This is the lower cover of an indoor delivery robot; 100 are needed a year. Measured from the floor under the axle's middle (x forward, y left), it hangs on five pillar ends 32.7 mm up, tapped M6, at (±173, ±242) and (320, 0). Through its floor pass two drive wheels (x ±75, y 226 to 262), castors that swing within 61 mm of (270, ±63) and (-230, ±190), and rollers at x 240 to 300, y 139 to 159 on both sides, on brackets at x 200 to 288, y 128 to 138. The wheels' swing arms, with their pivots and motors, dip into it too, down to 17 mm up, within x -125 to 140 and y ±224. A scanner in the nose looks out from 86 mm up. At the tail, sockets and charging contacts start 102 mm up, and a rubber safety edge is fixed by M5 studs at y ±70, 58 mm up, with a 9 mm cable outlet between them. Sills are 10 mm high, and shoes and trolleys knock against it.

A tub about 780 mm long at 100 a year suits vacuum forming over one tool. ABS takes knocks, and a sheet of about 4 mm thins to 2.7 mm.

- The walls flare upward by 4 degrees, which frees the part from its tool, and the bottom edge is rounded to 6 mm.
- The floor lies 30 mm up, well above a sill.
- The top edge falls from 147 mm at the rear to a 74 mm lip in front, 12 mm below the scanner's view. At the tail it is cut down to 98 mm for the sockets and contacts.
- One joined opening frees the wheels, swing arms and castors: 66 mm radius round each swivel leaves 5 mm, and the wheel well ends 7 mm outside the tyres. Each roller has its own 92 x 64 mm bay, which runs into that opening.
- The five screw holes are 7.5 mm for M6, to take up the spread of a formed and trimmed part.

CAD program (FreeCAD, mm):

```python
"""Skirt."""

import math

import FreeCAD as App
import Part
from FreeCAD import Vector

SIDES = (1, -1)  # left, right
CLEAR = {3: 3.4, 4: 4.5, 5: 5.5, 6: 6.6, 8: 9, 12: 13.5}  # clearance holes, ISO 273 medium
WALL = 2.7  # what a sheet of about 4 thins to over the form
SKIRT_Z, SKIRT_PLAN = 30, (283, 454, 268, 160, -317, 125)
SKIRT_DRAFT, SKIRT_ROUND = 4, 6
SKIRT_EDGE = ((-57, 147), (205, 74))  # the top edge falls to the lip, x and z
BAY_Z, BAY_HALF, BAY_SLOPE = 98, 130, 30  # service bay in the skirt's tail
BELLY_X, BELLY_HALF, BELLY_ROUND, CASTOR_ROOM = (-298, 258), 226, 72, 66  # opening for swing arms and castors
WELL_X, WELL_HALF, WELL_ROUND = 140, 269, 15  # opening for the drives
ROLLER_ROOM, ROLLER_ROOM_AT = (92, 64), (260, 135)  # opening for each sill roller
POST_X = 173


def paired(points):
    """Points on the left, each followed by its twin on the right."""
    return [(x, side * y) for x, y in points for side in SIDES]


PILLARS = paired([(POST_X, 242), (-POST_X, 242)])
NOSE_PILLAR_X = 320
SKIRT_HOLE = 7.5
FRONT_CASTORS, REAR_CASTORS = paired([(270, 63)]), paired([(-230, 190)])
CASTORS = FRONT_CASTORS + REAR_CASTORS
EDGE_Z = 58
EDGE_STUD_Y = 70
EDGE_OUTLET = 9


def plan(row, z=0, inset=0):
    """The base's outline at one height: round nose, a straight run to the crease, flat flanks and a blunt tail."""
    half, nose, radius, crease, tail, corner = row
    centre = nose - radius
    turn = math.atan2(half, crease - centre) - math.acos(radius / math.hypot(crease - centre, half))
    crease -= inset * math.tan(math.pi / 4 - turn / 2)
    half, radius, tail, corner = half - inset, radius - inset, tail + inset, corner - inset
    x, y = centre + radius * math.cos(turn), radius * math.sin(turn)
    bulge = corner * (1 - math.sqrt(0.5))

    def line(start, end):
        return Part.LineSegment(Vector(*start, z), Vector(*end, z)).toShape()

    def arc(start, middle, end):
        return Part.Arc(Vector(*start, z), Vector(*middle, z), Vector(*end, z)).toShape()

    return Part.Wire([
        arc((x, -y), (centre + radius, 0), (x, y)),
        line((x, y), (crease, half)),
        line((crease, half), (tail + corner, half)),
        arc((tail + corner, half), (tail + bulge, half - bulge), (tail, half - corner)),
        line((tail, half - corner), (tail, corner - half)),
        arc((tail, corner - half), (tail + bulge, bulge - half), (tail + corner, -half)),
        line((tail + corner, -half), (crease, -half)),
        line((crease, -half), (x, -y)),
    ])


def skirt_flare(z):
    return (z - SKIRT_Z) * math.tan(math.radians(SKIRT_DRAFT))


def skirt_body(depth, top):
    """The skirt as a solid tub up to the height top, depth under its outer face."""
    foot = SKIRT_Z + depth
    outlines = [plan(SKIRT_PLAN, z, depth - skirt_flare(z)) for z in (foot, top)]
    body = Part.makeLoft(outlines, True, True)
    return body.makeFillet(SKIRT_ROUND - depth, [e for e in body.Edges if e.CenterOfMass.z < foot + 0.01])


def rounded_box(length, width, height, radius, x=0, y=0):
    """A box on the ground, centred on x and y, with its upright edges rounded."""
    box = Part.makeBox(length, width, height, Vector(x - length / 2, y - width / 2, 0))
    return box.makeFillet(radius, [e for e in box.Edges if e.BoundBox.ZLength > 1])


def belly_opening(height):
    opening = rounded_box(BELLY_X[1] - BELLY_X[0], 2 * BELLY_HALF, height, BELLY_ROUND, sum(BELLY_X) / 2)
    well = rounded_box(2 * WELL_X, 2 * WELL_HALF, height, WELL_ROUND)
    castors = [Part.makeCylinder(CASTOR_ROOM, height, Vector(x, y, 0)) for x, y in CASTORS]
    opening = opening.multiFuse([well] + castors).removeSplitter()
    # the point left between the front castors
    opening = opening.makeFillet(
        WELL_ROUND,
        [e for e in opening.Edges if abs(e.CenterOfMass.y) < 0.01 and e.BoundBox.ZLength > 1],
    )
    rollers = [rounded_box(*ROLLER_ROOM, height, WELL_ROUND, x, y) for x, y in paired([ROLLER_ROOM_AT])]
    return opening.multiFuse(rollers).removeSplitter()


def edge_seat(y):
    """A point on the skirt's tail at the safety edge, and the direction out of the robot there."""
    lean = math.radians(SKIRT_DRAFT)
    return Vector(SKIRT_PLAN[4] - skirt_flare(EDGE_Z), y, EDGE_Z), Vector(-math.cos(lean), 0, -math.sin(lean))


def edge_holes():
    """Seat and diameter of the holes for the safety edge's studs and lead."""
    return [(edge_seat(side * EDGE_STUD_Y), CLEAR[5]) for side in SIDES] + [(edge_seat(0), EDGE_OUTLET + 1)]


(x0, z0), (x1, z1) = SKIRT_EDGE
skirt = skirt_body(0, z0 + 5).cut(skirt_body(WALL, z0 + 10))

above = [(-500, z0), (x0, z0), (x1, z1), (500, z1), (500, 200), (-500, 200), (-500, z0)]
above = Part.Face(Part.makePolygon([Vector(x, -400, z) for x, z in above]))
skirt = skirt.cut(above.extrude(Vector(0, 800, 0)))

bay = [
    (-BAY_HALF, BAY_Z),
    (BAY_HALF, BAY_Z),
    (BAY_HALF + BAY_SLOPE, z0),
    (-BAY_HALF - BAY_SLOPE, z0),
    (-BAY_HALF, BAY_Z),
]
bay = Part.Face(Part.makePolygon([Vector(BELLY_X[0], y, z) for y, z in bay]))
skirt = skirt.cut(bay.extrude(Vector(-50, 0, 0)))

skirt = skirt.cut(belly_opening(SKIRT_Z + 2 * WALL))

for x, y in PILLARS + [(NOSE_PILLAR_X, 0)]:
    skirt = skirt.cut(Part.makeCylinder(SKIRT_HOLE / 2, SKIRT_Z + 2 * WALL, Vector(x, y, 0)))

for (seat, out), d in edge_holes():
    skirt = skirt.cut(Part.makeCylinder(d / 2, 4 * WALL, seat - out * (2 * WALL), out))

result = skirt.removeSplitter()
Part.show(result)
```
